A laboratory machine of up to 230 kg rolls on four castors. These sit under two base rails that run from front to back. This part ties the two rails together at mid-length.

Datum: the floor, midway between the rails.

- The base rails are mild steel tube, 50 wide and 30 high, with their axes 117 above the floor.
- Their inner faces are 700 apart.
- If a castor jams while the machine is pushed sideways, it takes 300 N at the floor. This bends the tie with 300 × 0.117 = 35 N m.
- Indoor use; the finished trolley is powder coated in an oven.
- 40 a year.

The tie has to resist 35 N m and meet the base rails squarely. I use the same 50 × 30 tube in S235, lying flat, so that its top and bottom are level with theirs and the weld can run all round.

A 1.5 wall is enough. The section modulus is about 2,240 mm³, so 35 N m gives 16 MPa, against a yield of 235.

Square saw cuts at 700 fill the gap between the rails. Once both ends are welded the tube is closed, and its air would expand during welding and in the coating oven. One 4 mm hole in the middle of the underside lets it out, where it isn't seen.

The part in OpenSCAD (millimetres):

```openscad
// Cross rail. It lies along x, from base rail to base rail, with z up; the origin is the middle of its axis, 117 above the floor.

$fn = 96;
eps = 0.01;

// rectangular steel tube
TUBE_W = 50;
TUBE_H = 30;
TUBE_WALL = 1.5;
TUBE_R = 4;
VENT = 4;  // lets the air out of a tube that is welded shut
TROLLEY_W = 800;

module centred(w, h, r) {
    offset(r = r)
        square([w - 2 * r, h - 2 * r], center = true);
}

module pierce(d, reach = 5) {
    cylinder(h = 2 * reach, d = d, center = true);
}

// Rectangular tube along x, about the origin.
module tube(length, w = TUBE_W, h = TUBE_H) {
    rotate([90, 0, 90])
        difference() {
            linear_extrude(length, center = true)
                centred(w, h, TUBE_R);
            linear_extrude(length + 2 * eps, center = true)
                centred(w - 2 * TUBE_WALL, h - 2 * TUBE_WALL, TUBE_R - TUBE_WALL);
        }
}

difference() {
    tube(TROLLEY_W - 2 * TUBE_W);
    translate([0, 0, -TUBE_H / 2])
        pierce(VENT);
}
```
